A seat for a garden swing, used by children of 3 to 10. Each play set has two, which makes 4,000 a year.

- Datum: the middle of the sitting surface, which hangs 515 mm above the ground. At least 350 mm must stay free below the seat.
- Two 10 mm ropes carry it, 187 mm to the left and right of the datum. Each forks 180 mm above the datum into two legs, 114 mm apart from front to back, which join again in a loop under the seat.
- The seat must not tip when a child sits on its edge.
- Length up to 500 mm.
- A 50 kg child swinging to 60 degrees loads it with 1,000 N.
- It may strike a bystander, so it should be light, without sharp edges.
- Rain must run out, and wet clothes must not slip.

Light, blunt and weatherproof suggests a hollow seat, so I blow mould it in HDPE with walls of 5. It is 452 x 174, with rounded edges, and 54 thick in the middle, which leaves 461 below it.

The sitting surface is curved to a radius of 400 and lies between two raised ends, so that a child slides to the middle. Each rope loop passes down through two 14 holes, 114 apart, and lies in a groove 7 deep under the end. The rope holds the seat front and back, but a plain loop would let it tip. With the weight at the edge of the flat, 73 from the middle, it leans 22 degrees under the fork (73 / 180). The legs spread by only 24, so one then pulls over ten times as hard as the other, while friction round the bends holds less than three times (0.25 over 4 radians). The rope would run round its loop and the seat turn further. I therefore ask the rope's designer for a welded sleeve on each leg, 24 wide to cover the hole's rounded mouth. It sits 5 above the hole, since it slants with its leg. The rope can then run by only 5, which makes one leg 145 long and the other 135, and moves the fork 12 off the middle ((145² - 135²) / (4 x 57)). The seat still leans up to 25 degrees ((73 + 12) / 180), but turns no further. It must not be hung on a rope without these sleeves.

A taut rope does not press on the straight groove, but bears where it turns into the holes. Each of the four lower edges takes a quarter of the load, 250 N. Left sharp from the drill they would chafe the rope, and so would the four upper edges, where it turns by 24 degrees. A cutter therefore rounds all eight to 3. Of the wall's 5 it leaves 2 under the rope, and 1 at the lower holes' other sides, where no rope presses. The rounding gives the lower ones about 8 MPa (250 / (10 x 3)), a third of HDPE's yield. With a child on the seat's edge, one leg takes nearly all of its end's 500 N, and its lower edge up to 17 MPa (500 / (10 x 3)), two thirds of yield. These edges work hardest and are to be tested.

Ten low studs along each long edge give grip. A 6 hole at the lowest point drains the inside. Blown walls thin at corners, so first pieces must be cut open.

The part in CadQuery (millimetres):

```python
"""Swing seat."""

import math
from itertools import product as grid
import cadquery as cq


def tan(angle): return math.tan(math.radians(angle))


def pair(half, middle=0): return middle - half, middle + half


def row(count, pitch, middle=0): return [middle + (k - (count - 1) / 2) * pitch for k in range(count)]


BROAD = 134
BEAM_TOP = 2070
HANGER_SPAN = 450
HANGER_DROP = 28
PIVOT_Z = BEAM_TOP - BROAD - HANGER_DROP
HOOK_H = 62
HOOK_D = 7
ROPE_LEAN = 1.6
ROPE_Z = PIVOT_Z - HOOK_H + (HOOK_D + 10) / 2
SEAT_Z = 515
SEAT_L = 452
SEAT_W = 174
SEAT_T = 54
SEAT_R = 400
SEAT_ROUND = 14
SEAT_CORNER = 16
SEAT_DRAFT = 4
FORK_W = 114
SEAT_LAP, SEAT_END_H, SEAT_STEP = 296, 52, 20  # the raised square ends: room between them, height over the seat's middle, lean of the step
STUD_R, STUD_H, STUD_X, STUD_ANGLES = 6, 2.5, pair(67), row(10, 4)  # a row of grip studs along each edge
SEAT_WALL, SEAT_HOLE, GROOVE_R, GROOVE_DEEP = 5, 14, 20, 7  # the rope's holes, and its groove beneath
HOLE_ROUND = 3  # on the edges of the rope's holes
DRAIN = 6
SEAT_NECK = 14


def rope_y(z): return HANGER_SPAN / 2 - (ROPE_Z - z) * tan(ROPE_LEAN)


def on_arc(y, radius): return y, -math.sqrt(radius * radius - y * y)


def groove_centre(): return on_arc(rope_y(SEAT_Z - GROOVE_R), SEAT_R + SEAT_T + GROOVE_R - GROOVE_DEEP)


def seat_body(inset=0):
    """A curved, studded slab between two raised square ends; the origin is the centre of its curve."""
    top, inner, outer, (groove_y, groove_z) = SEAT_END_H - SEAT_R - inset, SEAT_R + inset, SEAT_R + SEAT_T - inset, groove_centre()
    (a, low), (b, tip) = on_arc(SEAT_LAP / 2 + 0.8 * inset, inner), on_arc(SEAT_L / 2 - inset, outer)  # the wall stays even in the step
    step, end = a + (top - low) * tan(SEAT_STEP), b - (top - tip) * tan(SEAT_DRAFT)
    step_feet = cq.selectors.BoxSelector((-a - 1, low - 1, -1), (a + 1, low + 1, 1))
    side = (
        cq.Sketch()
        .segment((a, low), (step, top))
        .segment((end, top))
        .segment((b, tip))
        .arc((0, -outer), (-b, tip))
        .segment((-end, top))
        .segment((-step, top))
        .segment((-a, low))
        .arc((0, -inner), (a, low))
        .assemble()
        .vertices(-step_feet)
        .fillet(SEAT_CORNER - inset)
        .reset()
        .vertices(step_feet)
        .fillet(SEAT_ROUND + inset)
        .reset()
    )
    half = SEAT_W / 2 - inset
    body = (
        cq.Workplane("YZ", origin=(-half, 0, 0))
        .placeSketch(side)
        .extrude(2 * half)
        .faces("|X")
        .edges()
        .fillet(SEAT_ROUND - inset)
    )

    r, x = GROOVE_R + inset, FORK_W / 2
    bend = r * math.sqrt(0.5)
    groove = (
        cq.Workplane("XZ")
        .moveTo(-x - r, 0)
        .threePointArc((-x - bend, -bend), (-x, -r))
        .lineTo(x, -r)
        .threePointArc((x + bend, -bend), (x + r, 0))
        .close()
        .revolve(360, (0, 0, 0), (1, 0, 0))
    )
    for y in pair(groove_y):
        body = body.cut(groove.translate((0, y, groove_z)))

    stud, high = STUD_R - inset / 3, STUD_H - inset / 5  # the skin's inside follows them less closely
    ball = cq.Workplane("XY").sphere(stud).rotate((0, 0, 0), (0, 1, 0), -90)
    studs = [
        ball.translate((x, 0, high - stud - inner)).rotate((0, 0, 0), (1, 0, 0), angle).val()
        for x, angle in grid(STUD_X, STUD_ANGLES)
    ]
    return body.union(cq.Workplane("XY").newObject(studs))


def seat_holes():
    """Each one's mouth, diameter and depth: the neck at one end, and a drain in the middle."""
    neck_z = on_arc(SEAT_L / 2 - SEAT_CORNER, SEAT_R + SEAT_T - SEAT_CORNER)[1]
    return [(cq.Workplane("XZ", origin=(0, SEAT_L / 2, neck_z)), SEAT_NECK, SEAT_NECK),
            (cq.Workplane("XY", origin=(0, 0, -(SEAT_R + SEAT_T))), DRAIN, 2 * SEAT_WALL)]


def rope_holes():
    """What is cut for the ropes, up from their grooves through both skins. The edges are rounded, since the rope turns over them."""
    (y, z), r = groove_centre(), SEAT_HOLE / 2
    wide, bend = r + HOLE_ROUND, HOLE_ROUND * (1 - math.sqrt(0.5))
    low, high = GROOVE_R - 0.1, SEAT_END_H - SEAT_R - z + 0.1  # the cutter stops just before its rim touches the skins
    hole = (
        cq.Workplane("XZ")
        .moveTo(0, 0)
        .lineTo(wide, 0)
        .lineTo(wide, low)
        .threePointArc((r + bend, low + bend), (r, low + HOLE_ROUND))
        .lineTo(r, high - HOLE_ROUND)
        .threePointArc((r + bend, high - bend), (wide, high))
        .lineTo(wide, high + HOLE_ROUND)
        .lineTo(0, high + HOLE_ROUND)
        .close()
        .revolve(360, (0, 0, 0), (0, 1, 0))
    )
    return [hole.translate((*at, z)) for at in grid(pair(FORK_W / 2), pair(y))]


skin = seat_body().cut(seat_body(SEAT_WALL))
for mouth, d, deep in seat_holes():
    skin = skin.cut(mouth.workplane(offset=-d).circle(d / 2).extrude(d + deep))
for hole in rope_holes():
    skin = skin.cut(hole)

result = skin
```
